A cradle that carries a ladle of molten iron is turned by a horizontal shaft, and this part joins the two. The datum is the shaft's axis at its flange face. The flange is 340 mm in diameter, with a spigot of 199.88 mm that stands 8 mm proud and twelve M20 threads on a 290 mm circle, the first on the horizontal. The cradle's two cheeks have inner faces 315 mm either side of the axis; its floor lies 385 mm below, and a 12 mm cover strip, whose top is level with the cheeks at 190 mm above, closes the top. The full ladle and cradle bend the joint with 14 kN·m, and the drive turns it with up to 9.8 kN·m. Radiant heat is strong. 20 are needed a year.

The plate takes the whole overhanging load through a bolted ring, so its thickness is what matters. I choose S355, 630 x 563 x 40 mm, cut from the flat with an allowance on the shaft's side and in the bore, and welded between cheeks, floor and cover strip. The flange's seat, the bore and the twelve holes are milled to size only after that, because the welds would pull a finished seat out of flat and could use up the spigot's play.

The weakest section is the horizontal one through the axis. The 200 mm bore and two bolt holes leave 386 mm of width there. If the plate alone carried 14 kN·m, it would see 136 MPa. At 25 mm thick it would be about 350 MPa, right at yield.

The bore takes the shaft's spigot with 0.12 mm of play, so the spigot centres the cradle and the screws only clamp. A 1 mm chamfer on the shaft's side leads it in. The twelve holes are 22 mm for M20. Bending adds about 4 × 14 / (12 × 0.29) = 16 kN to the most loaded screw, which is light for that size.

The part in FreeCAD (millimetres):

```python
"""Cradle back, drawn lying flat: the origin is the shaft's axis at its flange face, y is up in the cradle and z runs toward the ladle."""

from math import cos, radians, sin
import FreeCAD as App
import Part
from FreeCAD import Vector


def polar(r, angle):
    return r * cos(radians(angle)), r * sin(radians(angle))


def bolt_circle(d, count, start=0):
    return [polar(d / 2, start + 360 * k / count) for k in range(count)]


CLEAR = {4: 4.5, 5: 5.5, 6: 6.6, 8: 9, 10: 11, 12: 13.5, 14: 15.5, 16: 17.5, 20: 22, 24: 25}  # ISO 273
TILT_Z = 980
FLANGE_BOLTS = bolt_circle(290, 12)
PILOT_D = 200
CRADLE_Z = 570
CRADLE_HALF = 340
CRADLE_FLOOR_T = 25
CHEEK_T = 25
CHEEK_H = 575
CRADLE_BACK_T = 40
CRADLE_CAP_T = 12


def holes(shape, points, d):
    return shape.cut([Part.makeCylinder(d / 2, CRADLE_BACK_T + 2, Vector(x, y, -1)) for x, y in points])


CRADLE_BACK = (CHEEK_T - CRADLE_HALF, CRADLE_HALF - CHEEK_T, CRADLE_Z + CRADLE_FLOOR_T - TILT_Z, CRADLE_Z + CRADLE_FLOOR_T + CHEEK_H - CRADLE_CAP_T - TILT_Z)

x0, x1, y0, y1 = CRADLE_BACK
back = Part.makeBox(x1 - x0, y1 - y0, CRADLE_BACK_T, Vector(x0, y0, 0))
back = holes(back, [(0, 0)], PILOT_D)
back = back.makeChamfer(1, [e for e in back.Edges if isinstance(e.Curve, Part.Circle) and e.CenterOfMass.z < 0.01])
back = holes(back, FLANGE_BOLTS, CLEAR[20])

result = back
Part.show(result)
```
